Close the rear of the engine bay on the ride-on screed, 60 a year, one each. Datum: the floor under the front axle, x left, y rearward, z up.

The frame's top edge is at z 576. Posts with outer faces at x ±345 offer M6 threads at y 490, z 623 and 858. The side panels end at y 465.5. Nothing may reach behind y 655, where the driver's footboard swings.

An air-cooled 17 kW engine breathes through this panel. Its belt pulleys turn just inside, their rear faces at y 602, between z 585 and 715. Fingers must be kept from them to ISO 13857. The closed hood rests here on two rubber feet, 20 across and 10 high, at x ±240, y 629, with their undersides at z 880; together they press with about 60 N. Beyond x ±300 the closed hood's rear edge is at z 898, and its sides' inner faces are at x ±363. Expect grout splash and daily hosing. Fitters take the panel off to change the belt.

Guarding and cooling pull against each other here, so the openings are many and narrow: 90 slots of 75 x 7 mm, about 460 cm² in all. ISO 13857 asks 20 mm behind a 7 mm slot, and the pulleys run 43 behind the sheet.

The top corners keep to that standard too. Beyond the shelf's ends the sheet and its flanks rise to z 880, which leaves an opening 18 mm high and 63 wide under the hood, and that asks 120 mm. On the right the alternator's pulley and belt, at x -269, run about 176 mm from it; on the left the nearest is the crank's pulley, at x 0 and about 333 away. A sheet that stopped at z 870 would leave an opening 28 mm high, which asks 200, and the alternator's belt would run only about 167 from it. A slit 3 mm wide and 10 deep at each end of the shelf's bend lets the shelf fold while the corners stand.

The panel is one piece of 2 mm DC01, laser-cut and folded, which needs no tooling of its own. Two flanks run forward to y 468.5, leaving a 3 mm seam to the side panels, and take two screws each. Four screws free the whole panel for a belt change. The outer face lies at y 647, inside the limit.

The top edge folds forward into a shelf 600 wide and 36 deep at z 880. It carries the hood's rubber feet and stiffens the long edge. Cut edges get a 0.3 mm break, since hands meet them and paint must hold.

The part in CadQuery (millimetres):

```python
"""Back panel."""

import cadquery as cq

FRAME_W = 700
FRAME_H = 104
FRAME_T = 5
FRAME_Z = 472
SILL = FRAME_Z + FRAME_H
WALL = FRAME_W / 2 - FRAME_T
FRONT_TAIL = 645
SEAM_Y, SEAM_PITCH, SEAM_SCREWS = 467, 46, (623, 858)
SKIN, SKIN_BEND = 2, 3
EDGE_BREAK = 0.3  # brushed onto the cut edges of plates, panels and tubes too large for the tumbler, before they are painted
PANEL_X = WALL + SKIN
HOOD_REST = 880
SHELF_SLIT = (3, 10)  # width and depth of the relief at each end of the shelf's bend
GUARD_SLOT, GUARD_PITCH, GUARD_COUNT, GUARD_Z = (75, 7), (93, 13), (5, 18), 715  # ISO 13857 asks 20 behind a slot of 7; the belt runs 45 behind them

BACK_PANEL_SCREWS = [(SEAM_Y + SEAM_PITCH / 2, z) for z in SEAM_SCREWS]


def make_back_panel(edge_break=EDGE_BREAK):  # it guards the belt: no finger reaches it through the slots
    x, rear, seam = PANEL_X, FRONT_TAIL + SKIN, SEAM_Y + 1.5
    slit, foot = 300 + SHELF_SLIT[0], HOOD_REST - SHELF_SLIT[1]
    height, bend = HOOD_REST - SILL, SKIN_BEND + SKIN

    def block(half_width, back, radius):
        return (
            cq.Workplane("XY", origin=(0, seam, SILL))
            .box(2 * half_width, back - seam, height, centered=(True, False, False))
            .edges("|Z and >Y")
            .fillet(radius)
        )

    # the corners stand as high as the shelf, to keep fingers from the alternator's belt
    notch = cq.Workplane("XY", origin=(0, rear - bend, foot)).box(
        2 * slit, 2 * bend, 2 * SHELF_SLIT[1], centered=(True, False, False)
    )
    shelf = (
        cq.Workplane("YZ", origin=(-300, 0, 0))
        .moveTo(rear, foot)
        .lineTo(rear, HOOD_REST - bend)
        .tangentArcPoint((rear - bend, HOOD_REST), relative=False)
        .lineTo(rear - 36, HOOD_REST)
        .lineTo(rear - 36, HOOD_REST - SKIN)
        .lineTo(rear - bend, HOOD_REST - SKIN)
        .tangentArcPoint((rear - SKIN, HOOD_REST - bend), relative=False)
        .lineTo(rear - SKIN, foot)
        .close()
        .extrude(600)
        .edges("|Z and <Y")
        .fillet(5)
    )
    # cooling air
    slots = (
        cq.Workplane("XZ", origin=(0, rear, GUARD_Z))
        .rarray(*GUARD_PITCH, *GUARD_COUNT)
        .slot2D(*GUARD_SLOT)
        .extrude(SKIN)
    )
    sheet = (
        block(x, rear, bend)
        .cut(block(x - SKIN, rear - SKIN, SKIN_BEND))
        .cut(notch)
        .union(shelf)
        .cut(slots)
    )

    def is_cut_edge(edge):
        """An edge of the sheet's outline or openings, neither a bend line nor an edge across its thickness."""
        length = edge.Length()
        across = abs(length - SKIN) < 1e-3
        shelf_bend = abs(length - 600) < 1e-3
        flank_bend = abs(length - height) < 1e-3 and edge.Center().y > seam + 1
        return not (across or shelf_bend or flank_bend)

    if edge_break:
        sheet = sheet.edges().filter(is_cut_edge).chamfer(edge_break)

    screws = (
        cq.Workplane("YZ", origin=(-x, 0, 0))
        .pushPoints(BACK_PANEL_SCREWS)
        .circle(6.6 / 2)
        .extrude(2 * x)
    )
    return sheet.cut(screws)


result = make_back_panel()
```
